We need the body that bolts a 27 W rectifier diode to a plate and carries its heat and current there. Heights are from the seating face.

- Below: plate 1 to 5 mm thick, hole 5.3 to 5.5 mm, M5 nut 4 mm high on a 0.3 mm washer, tightened to 1 N m. Nothing may reach deeper than 12 mm.
- Held by an 11 mm spanner.
- Inside: a copper disc, 7.0 mm across and 1.5 thick with 0.2 mm edge radii, is soldered in with its underside at 1.2 mm. Liquid silicone is poured round the stack up to 4.0 mm.
- On top: a steel cap. Its flange is 10.8 mm across, with a flat underside at 5.3 mm from 9.6 mm outwards. A 1.0 mm radius leads into its 7.6 mm bore. The joint must be gas-tight and centred within 0.1 mm, without melting the solder inside (about 300 °C).

Range -40 to 150 °C; 300,000 a year.

The clamp is about 1,000 N. With the twist it puts some 90 MPa in the M5 thread, which C10C steel takes even when annealed. Cold heading suits the volume and forms hexagon, well and rim without cutting; the thread is rolled.

The stud is 10.7 mm long. A 5 mm plate, washer and nut use 9.3 mm, and full thread reaches 10.2. A neck 1.2 mm long takes the run-out, so a 1 mm plate still clamps on full thread. Its root radius is 5.28 mm across at the seat, so a 5.3 mm hole must sit central.

The well is 7.2 mm across at its floor, 0.1 mm a side round the copper, and opens to 7.4 so that the punch releases. Its floor corner has the copper's 0.2 mm radius. 

A ring projection, 0.2 mm high and 10.1 across, concentrates a resistance weld under the flange. Inside it a lip rises to 5.7 mm and fits the cap's radius with 0.1 mm a side. It centres the cap and stops weld splash.

The model, in FreeCAD:

```python
"""Base."""

import math

import FreeCAD as App
import Part
from FreeCAD import Vector

STUD_D, PITCH, STUD_L, STUD_POINT = 5, 0.8, 10.7, 0.5
HEX_AF, CORNER_D, CORNER_R = 11, 12.4, 1
HEX_FROM, HEX_TO, CROWN_FROM, BASE_H = 1.4, 4.1, 4.9, 5.1
COLLAR_D, COLLAR_H, SEAT_EDGE = 10.9, 1, 0.2
NECK_D, NECK_L, NECK_R = STUD_D - 0.65 * PITCH, 1.2, 0.4  # run-out of the rolled thread
FLOOR, WELL_D, WELL_MOUTH_D, WELL_R = 1.2, 7.2, 7.4, 0.2  # the well for the copper spreader
RIB_D, RIB_H, RIB_ROOT, RIB_CREST = 10.1, 0.2, 0.5, 0.1  # the projection for the cap's ring weld
LIP_D, LIP_ROOT_D, LIP_TOP = 7.8, 8.6, 5.7  # centres the cap, and keeps weld splash out of the well
CAP_AT = BASE_H + RIB_H  # on the projection's crest; it sinks 0.1 in the weld


def head_outline(seat=0):
    """Half the section of the base's head as (r, z), from the seat's edge round to the well's floor."""
    return [(COLLAR_D / 2 - SEAT_EDGE, seat), (COLLAR_D / 2, SEAT_EDGE), (COLLAR_D / 2, COLLAR_H),
            (CORNER_D / 2, HEX_FROM), (CORNER_D / 2, HEX_TO), (COLLAR_D / 2, CROWN_FROM), (COLLAR_D / 2, BASE_H),
            ((RIB_D + RIB_ROOT) / 2, BASE_H), ((RIB_D + RIB_CREST) / 2, CAP_AT),
            ((RIB_D - RIB_CREST) / 2, CAP_AT), ((RIB_D - RIB_ROOT) / 2, BASE_H),
            (LIP_ROOT_D / 2, BASE_H), (LIP_D / 2, LIP_TOP), (WELL_MOUTH_D / 2, LIP_TOP), (WELL_D / 2, FLOOR), (0, FLOOR)]


def corner(shape, r, z):
    return [e for e in shape.Edges if isinstance(e.Curve, Part.Circle)
            and abs(e.Curve.Radius - r) < 1e-4 and abs(e.Curve.Center.z - z) < 1e-4]


half = [(0, -STUD_L), (STUD_D / 2 - STUD_POINT, -STUD_L), (STUD_D / 2, STUD_POINT - STUD_L), (STUD_D / 2, -NECK_L),
        (NECK_D / 2, -NECK_L), (NECK_D / 2, 0), *head_outline()]
points = [Vector(r, 0, z) for r, z in half]
base = Part.Face(Part.makePolygon(points + points[:1])).revolve(Vector(0, 0, 0), Vector(0, 0, 1), 360)
base = base.makeFillet(NECK_R, corner(base, NECK_D / 2, 0))
base = base.makeFillet(WELL_R, corner(base, WELL_D / 2, FLOOR))

hex_r = HEX_AF / 2 / math.cos(math.radians(30))
points = [Vector(hex_r * math.cos(math.radians(60 * i)), hex_r * math.sin(math.radians(60 * i)), -STUD_L)
          for i in range(6)]
hexagon = Part.Face(Part.makePolygon(points + points[:1])).extrude(Vector(0, 0, 2 * STUD_L))
hexagon = hexagon.makeFillet(CORNER_R, [e for e in hexagon.Edges if e.BoundBox.ZLength > STUD_L])

result = base.common(hexagon)
Part.show(result)
```
